The upper housing of a servo closes its gear space, fixes it to a frame and holds the upper ends of its shafts; 100,000 are needed a year. With heights from its lower seam and lengths from the output axis, the seam is 40.1 x 19.8 mm centred at 10.15, a 10 x 2.5 mm bearing under 220 N starts at height 9.4, gear-pin inserts of 6 mm (at 11) and 4 mm (at 20) face down at 9.0, and, under a 14.8 mm gear that turns at 11 and reaches 8.6, a 17.3 mm gear turns on the axis up to 6.3, with a 6 mm shaft that passes out through the top. Its 2.4 mm pin at 6.35 mm radius, reaching 9.3, must stop 94 degrees either side of the nearer end, under 313 N, while the frame needs 4.5 mm holes, 48 x 9.5 mm apart about 10.15, in 2.5 mm tabs slotted to their ends, and four 2 mm screws, 35.9 x 15.6 mm apart, rise 7.2 mm from below.

Bearing seat, tabs, stops and screw bosses in one light piece call for a moulding. Glass-filled nylon is stiff enough and lets the screws form their own threads in 1.6 mm pilots.

The mould parts at the seam, so everything inside draws downward, with half a degree of draft on the shell and side walls of about 1 mm. The bearing seat is 0.06 mm tight; 220 N over 10 x 1.8 mm is 12 MPa. Each insert sits in a boss with 1.1 mm of wall round it.

The stops are two posts that run into the side walls. Their faces are hollowed to the pin, so 313 N spreads over 1.7 x 2.6 mm, about 71 MPa; a flat face would meet the pin along a line. A 1.4 mm hole cores each post against sink marks. One sloping rib, 1.2 mm thick, braces each tab where it meets the shell.

The part in FreeCAD (millimetres):

```python
"""Top case. Z = 0 is the base of the servo, so the brief's heights start at UPPER_SEAM, 27.5; LOWER_SEAM is a joint further down the servo. X = 0 is the output axis."""

import math
import FreeCAD as App
import Part
from FreeCAD import Vector

LENGTH = 40.5
WIDTH = 20.2
LOWER_SEAM, UPPER_SEAM, SHOULDER = 6, 27.5, 36.5
CASE_X = (LENGTH - WIDTH) / 2  # middle of the case
DRAFT, BOSS_DRAFT = 0.5, 1
SLOPE = math.tan(math.radians(DRAFT))
WALL, INSIDE_R = 1.1, 0.3
CORNER_R, EDGE_R, LEAD_IN = 0.5, 0.2, 0.3
TOP_INSET = (UPPER_SEAM - LOWER_SEAM) * SLOPE  # what the draft takes off each side between the seams
TAB_SPAN, TAB_T, TAB_R = 56.2, 2.5, 2
MOUNT_PITCH, MOUNT_D, MOUNT_SLOT = (48, 9.5), 4.5, 2.5
RIB_W, RIB_H, RIB_L = 1.2, 1.8, 7.2
TOP_WALL, SHOULDER_CHAMFER = 1, 0.3
HOOD_D, HOOD_W, HOOD_END, HOOD_TOP, HOOD_NOSE_D, NECK_R = 19.6, 17.7, 24.8, 38.4, 13.8, 2
PLATE_START, PLATE_TOP, BUMP_D = 11.6, 39, 4.6
LABEL_X = 18
RECESS_SIZE, RECESS_R, RECESS_DEPTH = (11, 16.5), 0.6, 0.3
BOSS_D, BOSS_TOP, STEP_D, STEP_TOP, SHAFT_HOLE = 12.8, 40, 11, 40.3, 6.2
CEILING, HOOD_CEILING = SHOULDER - WALL, HOOD_TOP - WALL
PIN_BOSS_Z = 36.5
POST_R, POST_ANGLES, POST_END, POST_Z = 5.15, (45, 78), 6.5, 34.2  # stop posts: inner radius, degrees from +X, back, underside
POST_CORE_D, POST_CORE_R, POST_CORE_ANGLE = 1.4, 7.6, 58  # cored against sinking
SCREW_SEAT = 2.7
SCREW_PITCH = (LENGTH - 4.6, WIDTH - 4.6)
SCREW_PILOT = 1.6
SCREW_BOSS_D = 4.1
SCREW_L, TIP_ROOM = 32, 0.5
SCREWS = [(CASE_X + i * SCREW_PITCH[0] / 2, j * SCREW_PITCH[1] / 2) for i in (-1, 1) for j in (-1, 1)]
STAGE_3 = (0.3, 12, 48)  # gear B to gear C
STAGE_4 = (0.4, 13, 42)  # gear C to the output
CENTRE_X = STAGE_4[0] * (STAGE_4[1] + STAGE_4[2]) / 2
REAR_X = CENTRE_X + STAGE_3[0] * (STAGE_3[1] + STAGE_3[2]) / 2
BORE_LEAD_IN = 0.1
PIN_INSERT = (6, 1.1)
PIN_INSERT_NOSE = (3, 0.5)
REAR_INSERT = (4, 1.4)
INSERT_PRESS = 0.1
UPPER_BEARING, UPPER_BEARING_Z = (6, 10, 2.5, 0.4), 36.9  # MR106: bore, outside, width and the thickness of a ring
RELIEF = 0.1
JOURNAL_PLAY = 0.02
UPPER_SEAT_PRESS = 0.06
STOP_PIN_D = 2.4
STOP_PIN_R = 6.35
TRAVEL, OVERTRAVEL = 90, 4  # each way: commanded, and on to the stop posts
UP = Vector(0, 0, 1)


def polar(radius, angle, z):
    return Vector(radius * math.cos(math.radians(angle)), radius * math.sin(math.radians(angle)), z)


def rounded(corners, z):
    """A closed wire around square (x, y, radius) corners."""
    points = [Vector(x, y, z) for x, y, r in corners]
    arcs = []
    for i, (x, y, r) in enumerate(corners):
        p = points[i]
        back = (points[i - 1] - p).normalize()
        ahead = (points[(i + 1) % len(points)] - p).normalize()
        arcs.append(Part.Arc(p + back * r, p + (back + ahead) * (r * (1 - math.sqrt(0.5))), p + ahead * r))
    edges = []
    for arc, following in zip(arcs, arcs[1:] + arcs[:1]):
        edges += [arc.toShape(), Part.LineSegment(arc.EndPoint, following.StartPoint).toShape()]
    return Part.Wire(edges)


def rounded_rectangle(length, width, radius, z, x=CASE_X):
    return rounded([(x + i * length / 2, j * width / 2, radius) for i, j in ((-1, -1), (1, -1), (1, 1), (-1, 1))], z)


def case_outline(z, inset):
    inset += TOP_INSET
    return rounded_rectangle(LENGTH - 2 * inset, WIDTH - 2 * inset, CORNER_R - inset + TOP_INSET, z)


def tab_outline(z, inset):
    return rounded_rectangle(TAB_SPAN - 2 * inset, WIDTH - 2 * TOP_INSET - 2 * inset, TAB_R - inset, z)


def room_outline(z, inset):
    """The room inside the case part, which leaves a screw boss in each corner."""
    wall_x = LENGTH / 2 - TOP_INSET - TOP_WALL - inset
    wall_y = WIDTH / 2 - TOP_INSET - TOP_WALL - inset
    boss_r = SCREW_BOSS_D / 2 + inset
    boss_x, boss_y = SCREW_PITCH[0] / 2 - boss_r, SCREW_PITCH[1] / 2 - boss_r
    r = INSIDE_R + EDGE_R - inset
    corners = []
    for i, j in ((1, 1), (-1, 1), (-1, -1), (1, -1)):
        notch = [
            (CASE_X + i * wall_x, j * boss_y, r),
            (CASE_X + i * boss_x, j * boss_y, boss_r),
            (CASE_X + i * boss_x, j * wall_y, r),
        ]
        corners += notch if i == j else notch[::-1]
    return rounded(corners, z)


def hood_outline(z, inset):
    """The hood without its nose: a circle that runs into a rectangle through a neck on each side."""
    r, neck_r = HOOD_D / 2 - inset, NECK_R + inset
    y, end = HOOD_W / 2 - inset, HOOD_END - inset
    neck_y = HOOD_W / 2 + NECK_R
    neck_x = math.sqrt((HOOD_D / 2 + NECK_R) ** 2 - neck_y ** 2)
    angle = math.atan2(neck_y, neck_x)
    x1, y1 = r * math.cos(angle), r * math.sin(angle)
    middle = angle / 2 + 1.25 * math.pi
    x2, y2 = neck_x + neck_r * math.cos(middle), neck_y + neck_r * math.sin(middle)
    sides = Part.makePolygon([Vector(neck_x, -y, z), Vector(end, -y, z), Vector(end, y, z), Vector(neck_x, y, z)])
    return Part.Wire([
        Part.Arc(Vector(x1, y1, z), Vector(-r, 0, z), Vector(x1, -y1, z)).toShape(),
        Part.Arc(Vector(x1, -y1, z), Vector(x2, -y2, z), Vector(neck_x, -y, z)).toShape(),
        *sides.Edges,
        Part.Arc(Vector(neck_x, y, z), Vector(x2, y2, z), Vector(x1, y1, z)).toShape(),
    ])


def platform_outline(z, inset):
    r, y = BUMP_D / 2 - inset, HOOD_W / 2 - inset
    start, end = PLATE_START + inset, HOOD_END - inset
    corners = [(CENTRE_X, -r), (start, -r), (start, -y), (end, -y), (end, y), (start, y), (start, r), (CENTRE_X, r)]
    sides = Part.makePolygon([Vector(px, py, z) for px, py in corners])
    bump = Part.Arc(Vector(CENTRE_X, r, z), Vector(CENTRE_X - r, 0, z), Vector(CENTRE_X, -r, z)).toShape()
    return Part.Wire([bump] + sides.Edges)


def vault_outline(z, inset):
    y, end = HOOD_W / 2 - WALL - inset, HOOD_END - WALL - inset
    return Part.makePolygon([Vector(0, -y, z), Vector(end, -y, z), Vector(end, y, z), Vector(0, y, z), Vector(0, -y, z)])


def drafted(outline, z0, z1, angle=DRAFT):
    """An outline raised from z0 to z1, narrowing by its draft."""
    inset = (z1 - z0) * math.tan(math.radians(angle))
    return Part.makeLoft([outline(z0, 0), outline(z1, inset)], True, True)


def drafted_round(r, z0, z1, x=0):
    """A round boss, narrowing by its draft."""
    height = z1 - z0
    return Part.makeCone(r, r - height * math.tan(math.radians(BOSS_DRAFT)), height, Vector(x, 0, z0))


def drafted_nose(r, z0, z1):
    """The round rear end of the hood, with its seam turned to the inside."""
    return drafted_round(r, z0, z1, REAR_X).rotated(Vector(REAR_X, 0, 0), UP, 180)


def edges_at(shape, z):
    return [e for e in shape.Edges if abs(e.CenterOfMass.z - z) < 1e-4]


def pocket(d, mouth, floor, lead_in=LEAD_IN, x=0, y=0):
    """A round pocket with a chamfered mouth."""
    corners = [(0, mouth), (d / 2 + lead_in, mouth), (d / 2, mouth + lead_in), (d / 2, floor), (0, floor), (0, mouth)]
    section = Part.Face(Part.makePolygon([Vector(x + r, y, z) for r, z in corners]))
    return section.revolve(Vector(x, y, 0), UP, 360)


tab_top = UPPER_SEAM + TAB_T

# Shell
shell = drafted(case_outline, UPPER_SEAM, SHOULDER)
shell = shell.makeChamfer(SHOULDER_CHAMFER, edges_at(shell, SHOULDER))

# Mounting tabs with their open holes and ribs
tabs = drafted(tab_outline, UPPER_SEAM, tab_top)
tabs = tabs.makeFillet(EDGE_R, edges_at(tabs, tab_top))
holes = []
for side in (-1, 1):
    x, y = CASE_X + MOUNT_PITCH[0] / 2, side * MOUNT_PITCH[1] / 2
    holes.append(Part.makeCylinder(MOUNT_D / 2, TAB_T, Vector(x, y, UPPER_SEAM)))
    holes.append(Part.makeBox(TAB_SPAN - MOUNT_PITCH[0], MOUNT_SLOT, TAB_T, Vector(x, y - MOUNT_SLOT / 2, UPPER_SEAM)))
holes += [hole.mirror(Vector(CASE_X, 0, 0), Vector(1, 0, 0)) for hole in holes]
tabs = tabs.cut(holes)
ribs = []
for side in (-1, 1):
    foot = CASE_X + side * (LENGTH / 2 - 2 * TOP_INSET)
    corners = [(foot, tab_top), (foot + side * RIB_L, tab_top), (foot, tab_top + RIB_H), (foot, tab_top)]
    section = Part.Face(Part.makePolygon([Vector(x, -RIB_W / 2, z) for x, z in corners]))
    ribs.append(section.extrude(Vector(0, RIB_W, 0)))
top = shell.fuse([tabs] + ribs).removeSplitter()

# Hood over the gears, label platform and bearing boss
hood_foot = SHOULDER - SHOULDER_CHAMFER
hood = drafted(hood_outline, hood_foot, HOOD_TOP, BOSS_DRAFT)
hood = hood.fuse(drafted_nose(HOOD_NOSE_D / 2, hood_foot, HOOD_TOP)).removeSplitter()
hood = hood.makeFillet(EDGE_R, edges_at(hood, HOOD_TOP))
platform = drafted(platform_outline, hood_foot, PLATE_TOP, BOSS_DRAFT)
platform = platform.makeFillet(EDGE_R, edges_at(platform, PLATE_TOP))
top = top.fuse(hood).removeSplitter()
top = top.fuse(platform).removeSplitter()
recess = Part.Face(rounded_rectangle(*RECESS_SIZE, RECESS_R, PLATE_TOP - RECESS_DEPTH, LABEL_X))
top = top.cut(recess.extrude(Vector(0, 0, RECESS_DEPTH)))
boss = drafted_round(BOSS_D / 2, HOOD_TOP, BOSS_TOP)
boss = boss.makeFillet(EDGE_R, edges_at(boss, BOSS_TOP))
step = Part.makeCylinder(STEP_D / 2, STEP_TOP - BOSS_TOP, Vector(0, 0, BOSS_TOP))
step = step.makeFillet(EDGE_R, edges_at(step, STEP_TOP))
top = top.fuse(boss.fuse(step)).removeSplitter()

# Two posts, one with the side walls and hollowed to the stop pin, that bear the stall torque
post_h = HOOD_TOP - POST_Z
posts = []
for side in (-1, 1):
    centre = Vector(0, 0, POST_Z)
    wedge = Part.makePolygon([centre, *(polar(WIDTH, side * a, POST_Z) for a in POST_ANGLES), centre])
    post = Part.Face(wedge).extrude(Vector(0, 0, post_h))
    post = post.common(Part.makeBox(2 * POST_END, WIDTH, post_h, Vector(-POST_END, -WIDTH / 2, POST_Z)))
    post = post.cut(Part.makeCylinder(POST_R, post_h, centre))
    pin = polar(STOP_PIN_R, side * (180 - TRAVEL - OVERTRAVEL), POST_Z)
    post = post.cut(Part.makeCylinder(STOP_PIN_D / 2 + JOURNAL_PLAY, post_h, pin).rotated(pin, UP, 180))
    posts.append(post)

# Room for the gears, which leaves the posts standing
room = drafted(room_outline, UPPER_SEAM, CEILING)
room = room.makeFillet(INSIDE_R, edges_at(room, CEILING))
vault_foot = CEILING - INSIDE_R
vault = drafted_round(HOOD_D / 2 - WALL, vault_foot, HOOD_CEILING)
vault = vault.fuse([
    drafted(vault_outline, vault_foot, HOOD_CEILING, BOSS_DRAFT),
    drafted_nose(HOOD_NOSE_D / 2 - WALL, vault_foot, HOOD_CEILING),
]).removeSplitter()
vault = vault.makeFillet(INSIDE_R, edges_at(vault, HOOD_CEILING))
top = top.cut(room.fuse(vault).cut(posts))

# Bosses for the gear pins
pin_bosses = [
    Part.makeCylinder(d / 2 + WALL, HOOD_CEILING - PIN_BOSS_Z, Vector(x, 0, PIN_BOSS_Z))
    for x, d in ((CENTRE_X, PIN_INSERT[0]), (REAR_X, REAR_INSERT[0]))
]
top = top.fuse(pin_bosses).removeSplitter()
top = top.makeFillet(INSIDE_R, [e for e in edges_at(top, HOOD_CEILING) if len(e.Vertexes) == 1])

# Bearing seat, pin pockets and pilot holes
seat_top = UPPER_BEARING_Z + UPPER_BEARING[2]
seat_d = UPPER_BEARING[1] - UPPER_SEAT_PRESS
top = top.cut(pocket(seat_d, HOOD_CEILING, seat_top, POST_R - seat_d / 2))
top = top.cut(Part.makeCylinder(UPPER_BEARING[1] / 2 - 2 * UPPER_BEARING[3], RELIEF, Vector(0, 0, seat_top)))
top = top.cut(Part.makeCylinder(SHAFT_HOLE / 2, STEP_TOP - seat_top, Vector(0, 0, seat_top)))
for x, (d, length) in ((CENTRE_X, PIN_INSERT), (REAR_X, REAR_INSERT)):
    top = top.cut(pocket(d - INSERT_PRESS, PIN_BOSS_Z, PIN_BOSS_Z + length, BORE_LEAD_IN, x))
top = top.cut(Part.makeCylinder(PIN_INSERT_NOSE[0] / 2, PIN_INSERT_NOSE[1], Vector(CENTRE_X, 0, PIN_BOSS_Z + PIN_INSERT[1])))
for x, y in SCREWS:
    top = top.cut(pocket(SCREW_PILOT, UPPER_SEAM, SCREW_SEAT + SCREW_L + TIP_ROOM + RELIEF, LEAD_IN, x, y))
for side in (-1, 1):
    top = top.cut(Part.makeCylinder(POST_CORE_D / 2, HOOD_CEILING - POST_Z, polar(POST_CORE_R, side * POST_CORE_ANGLE, POST_Z)))

result = top
Part.show(result)
```
